Two motor speed controllers ride in the right wing of a tabletop robot aircraft and need a housing that shields them from fingers and lets them cool.

Coordinates start at the wing's upright fold axis: x outboard, y to the tail, z up from the fold servo's ears.
- Contents: two controllers, 22 x 11 x 3.5 mm each, changeable. Flat out, each passes 4.3 A at 7.4 V. Supply leads arrive from inboard. Three 0.9 mm motor wires leave each one outboard.
- Wing carrier, behind: front face at y -9.3. It offers lug faces at z -7 (facing down) and z 19 (facing up), with 1.7 mm screw holes at x 35.3, y -16.5. A third lug faces outboard at x 30.6, with its hole at y -11.4, z 6.
- The wing folds back 90 degrees past fixed parts that reach 15 mm from the axis, between z -6 and 8. Below them the fold servo's lead, also fixed, bends round within about 14 mm of the axis, down to z -12.
- No load but handling. Indoors.
- 30 needed each year.

The fixed parts sweep through the space behind the controllers, so the guard is a shallow box, open at the back and on the inboard side. It measures 32 x 35 mm and is 10.5 mm deep, with 1.9 mm walls. Taped flat inside the front wall, the controllers stay about 0.4 mm clear of the 15 mm sweep if the tape is no thicker than 0.2 mm; 1 mm foam tape would bring them into it. The open inboard side also lets the supply leads in, and the lower wall is cut back near the axis for the fold servo's lead.

Four slanting slots, 0.8 mm wide, let air through the front and keep fingers out. The controllers cover about two thirds of the slots' length, so they cool mainly by the open back. Each set of motor wires leaves by a 4.4 mm hole in the outboard wall, wide enough for three wires side by side.

Two 2.35 mm ears lap over the carrier's upper and lower lugs, and a side screw steadies the middle. Three screws then free the guard with both controllers in it. The lugs measure 26 mm, and ears just 26 mm apart would bind on them, since both pieces are printed. The ears therefore stand 26.3 mm apart, 0.15 mm clear of each lug. Their screws are turned only until the heads bear, as more would bend the ears.

Nothing here is clamped or heavily loaded, but the controllers lie against the wall. Flat out each passes 32 W, and a loss of some 4% leaves over 1 W in it. PLA softens near 60 °C, which the wall under a controller may reach, so the guard should be PETG, good to about 75 °C. Printed on the slotted face, the walls rise straight from the bed.

The model, in OpenSCAD:

```openscad
// Right wing guard: drawn as the left one, with x outboard, then mirrored, so that outboard is -x in the result.

$fn = 96;
eps = 0.01;

CLEAR_D = 2.05;  // for 1.7 mm thread-forming screws, which lock themselves
PIN_HOLE_D = 1.2;
LEAD_IN = 0.3;
BLEND = 0.6;
LEAD_HOLE_R = 2.2;
WING_TOP = 25.5;
WING_BOTTOM = -9.5;
GUARD_X = [0.5, 32.5];
GUARD_Y = [-20, -9.5];
GUARD_T = 1.9;
GUARD_PIN = [35.3, -16.5];
GUARD_EAR_T = 2.5;  // from an ear's outer face to the lug
EAR_PLAY = 0.15;    // the part of it left free so that the ears slide on
GUARD_EAR_TOP = 21.5;
GUARD_HOLE_Y = -15.5;
GUARD_HOLES_Z = [2.5, 9.5];
GUARD_SIDE_SCREW = [-11.4, 6];
GUARD_SIDE_HOLE_Z = 11.3;
GUARD_RELIEF = [11, -14];
SLOT_W = 0.8;
SLOT_PITCH = 6;
SLOTS = 4;
SLOT_ANGLE = -45;
SLOTS_Z = 6;
SLOT_MARGIN = 2.8;

inner = [GUARD_X[0] + GUARD_T, GUARD_X[1] - GUARD_T];
middle = [(GUARD_X[0] + GUARD_X[1]) / 2, SLOTS_Z];
ear_r = GUARD_PIN[1] - GUARD_Y[0];

// A box between three pairs of faces.
module block(x, y, z)
    translate([x[0], y[0], z[0]])
        cube([x[1] - x[0], y[1] - y[0], z[1] - z[0]]);

// Rounded at the top corners; the front is chamfered along the sides and the top.
module body()
    difference() {
        hull()
            for (x = [GUARD_X[0] + BLEND, GUARD_X[1] - BLEND], z = [WING_BOTTOM - BLEND, WING_TOP - BLEND])
                translate([x, GUARD_Y[0], z])
                    rotate([-90, 0, 0]) {
                        cylinder(r1 = BLEND - LEAD_IN, r2 = BLEND, h = LEAD_IN);
                        translate([0, 0, LEAD_IN])
                            cylinder(r = BLEND, h = GUARD_Y[1] - GUARD_Y[0] - LEAD_IN);
                    }
        block([GUARD_X[0] - 1, GUARD_X[1] + 1], [GUARD_Y[0] - 1, GUARD_Y[1] + 1],
              [WING_BOTTOM - 3 * BLEND, WING_BOTTOM]);
    }

module ear(z) {
    block([GUARD_X[1] - eps, GUARD_PIN[0]], [GUARD_Y[0], GUARD_PIN[1] + ear_r], z);
    translate([GUARD_PIN[0], GUARD_PIN[1], z[0]])
        cylinder(r = ear_r, h = z[1] - z[0]);
}

// A hole through the outboard wall, at [y, z].
module side_hole(at, r)
    translate([inner[1] - eps, at[0], at[1]])
        rotate([0, 90, 0])
            cylinder(r = r, h = GUARD_T + 2 * eps);

module slots()
    translate([0, GUARD_Y[0] + GUARD_T + eps, 0])
        rotate([90, 0, 0])
            linear_extrude(GUARD_T + 2 * eps)
                intersection() {
                    translate(middle)
                        rotate(SLOT_ANGLE)
                            for (i = [0 : SLOTS - 1])
                                translate([0, (i - (SLOTS - 1) / 2) * SLOT_PITCH])
                                    square([3 * GUARD_X[1], SLOT_W], center = true);
                    translate([GUARD_X[0] + SLOT_MARGIN, WING_BOTTOM + SLOT_MARGIN])
                        square([GUARD_X[1] - GUARD_X[0] - 2 * SLOT_MARGIN,
                                WING_TOP - WING_BOTTOM - 2 * SLOT_MARGIN]);
                }

// Open behind, where the wing servo swings through; two speed controllers lie behind its slots.
module left_wing_guard()
    difference() {
        union() {
            body();
            ear([WING_BOTTOM, WING_BOTTOM + GUARD_EAR_T - EAR_PLAY]);
            ear([GUARD_EAR_TOP - GUARD_EAR_T + EAR_PLAY, GUARD_EAR_TOP]);
        }
        // the inside, open inboard for the leads
        block([GUARD_X[0] - eps, inner[1]], [GUARD_Y[0] + GUARD_T, GUARD_Y[1] + eps],
              [WING_BOTTOM + GUARD_T, WING_TOP - GUARD_T]);
        block([GUARD_X[0] - eps, GUARD_RELIEF[0]], [GUARD_RELIEF[1], GUARD_Y[1] + eps],
              [WING_BOTTOM - eps, WING_TOP - GUARD_T]);
        for (z = GUARD_HOLES_Z)
            side_hole([GUARD_HOLE_Y, z], LEAD_HOLE_R);
        slots();
        side_hole([GUARD_SIDE_SCREW[0], GUARD_SIDE_HOLE_Z], PIN_HOLE_D / 2);
        side_hole(GUARD_SIDE_SCREW, CLEAR_D / 2);
        // the pin screws, through both ears
        translate([GUARD_PIN[0], GUARD_PIN[1], WING_BOTTOM - eps])
            cylinder(d = CLEAR_D, h = GUARD_EAR_TOP - WING_BOTTOM + 2 * eps);
    }

mirror([1, 0, 0])
    left_wing_guard();
```
